Something must push a jack's handle back up after each stroke. This note covers the left-hand spring; 4,000 a year.

It sits around the handle's pivot, between a frame plate and the handle's yoke, which are 14 mm apart. A nut 27.8 mm over its corners fills the centre. A tie rod's surface passes 21 mm from the axis.

Seen from the jack's right, with forward and up positive, the plate has a slot for one end at (−9, −63) mm from the axis. The yoke's lug bears on the other end at (−20, −23) with the handle up, then moves 60° anticlockwise about the axis as the handle goes down.

We want at least 3.5 Nm with the handle down, and some preload with it up. It may be a wear part, but make it last as well as the space allows. Expect damp and oil.

The handle turns about the nut, so a torsion spring around that nut acts directly. I coil it from 3.2 mm spring steel wire on a mean radius of 18.5 mm. Its outside is 20.1 mm from the axis, just inside the tie rod.

About 2.53 turns at 3.6 mm pitch take 12.3 mm of the 14 mm width. The lug's motion winds the coil tighter, which is the right way to load it. Its inside shrinks from 33.8 mm when free to about 31.2 mm with the handle down, and still clears the nut.

A long straight leg reaches the plate's slot and a short one reaches the lug. Both end in a tang bent sideways, one outward and one inward, so neither needs a fastener.

Set with 10° of wind at rest, it reaches 70° and about 4 Nm. Nominal stress is then 32 × 4,000 / (π × 3.2³) = 1,240 MPa. That is high, and limits its life to an estimated 13,000 full strokes. The wire is blackened.

The program draws the spring free, with the short leg 10° clockwise about the axis from its place at the lug, seen from the jack's right. Coiled with that leg already at the lug, it would have no preload and reach only 4 × 60 / 70 = 3.4 Nm, short of the 3.5 Nm. Fitting the leg under the lug winds the spring by those 10°.

The part in FreeCAD (millimetres):

```python
"""Left yoke spring, drawn free: fitting it under the lug winds it 10 degrees."""

import FreeCAD as App
import Part
from FreeCAD import Vector
from math import acos, atan2, cos, degrees, radians, sin, sqrt, tan

YOKE = (20, 131)
PUMP_TILT = 45
PUMP_V = 26
ROLLER_U = -10
LEAN = 21
LUG_R = 11
WIRE = 3.2
COIL_R = 18.5
COIL_PITCH = 3.6
COIL_START = -25
FIXED_LEG = 54
TANG_R = 6.5
TANG_L = 7
TANG_X = -27
WIND = 10  # degrees that the fitted spring is wound with the handle up
HANDLE = App.Placement(Vector(YOKE[0], 0, YOKE[1]), App.Rotation(Vector(0, 1, 0), -LEAN))
PUMPS = App.Placement(Vector(YOKE[0], 0, YOKE[1]), App.Rotation(Vector(0, 1, 0), -PUMP_TILT))


def on_pumps(u, v=0, y=0):
    return PUMPS.multVec(Vector(-v, y, -u))


def polar(centre, radius, angle):
    return centre[0] + radius * cos(radians(angle)), centre[1] + radius * sin(radians(angle))


ROLLER = HANDLE.inverse().multVec(on_pumps(ROLLER_U, PUMP_V))
LUG = (ROLLER.x, ROLLER.z)
LUG_SOLE = polar(LUG, LUG_R, 255), (0, -19)


def tang_place():
    """Where a torsion spring's free tang lies under the roller's lug, as (x, z) from the yoke's pivot."""
    (x0, z0), (x1, z1) = LUG_SOLE
    slope = atan2(z1 - z0, x1 - x0)
    z = z0 + (TANG_X - x0) * tan(slope) - (WIRE / 2 + 0.2) / cos(slope)
    lean = radians(LEAN)
    return Vector(TANG_X * cos(lean) - z * sin(lean), TANG_X * sin(lean) + z * cos(lean), 0)


TANG = tang_place()
FREE_LEG = sqrt(TANG.Length ** 2 - COIL_R ** 2) - TANG_R
# The free coil ends WIND degrees short of where the lug holds it
COIL_ANGLE = 720 + degrees(atan2(TANG.y, TANG.x) - acos(COIL_R / TANG.Length)) % 360 - COIL_START - WIND


def leg_points(start, angle, leg, way):
    """A leg's knee, the middle of its bend, the start of its tang and the tang's tip."""
    along, out = Vector(*polar((0, 0), 1, angle), 0), Vector(0, 0, way)
    knee = start + along * leg
    bend = knee + (along * sin(radians(45)) + out * (1 - cos(radians(45)))) * TANG_R
    tang = knee + (along + out) * TANG_R
    return knee, bend, tang, tang + out * TANG_L


def torsion_path():
    """The left spring's wire: from the side plate (z = 0 at its first turn), up the fixed leg, round the weld nut, and toward the lug."""
    helix = Part.makeHelix(COIL_PITCH, COIL_PITCH * COIL_ANGLE / 360, COIL_R)
    helix.rotate(Vector(0, 0, 0), Vector(0, 0, 1), COIL_START)
    coil = helix.Edges[0]
    first, last = coil.valueAt(coil.FirstParameter), coil.valueAt(coil.LastParameter)
    knee, bend, tang, tip = leg_points(first, COIL_START - 90, FIXED_LEG, -1)
    fixed = [
        Part.LineSegment(tip, tang).toShape(),
        Part.Arc(tang, bend, knee).toShape(),
        Part.LineSegment(knee, first).toShape(),
    ]
    knee, bend, tang, tip = leg_points(last, COIL_START + COIL_ANGLE + 90, FREE_LEG, 1)
    free = [
        Part.LineSegment(last, knee).toShape(),
        Part.Arc(knee, bend, tang).toShape(),
        Part.LineSegment(tang, tip).toShape(),
    ]
    return Part.Wire([*fixed, coil, *free])


path = torsion_path()
profile = Part.Wire(Part.makeCircle(WIRE / 2, path.OrderedVertexes[0].Point, Vector(0, 0, 1)))
spring = path.makePipeShell([profile], True, False)

result = spring
Part.show(result)
```
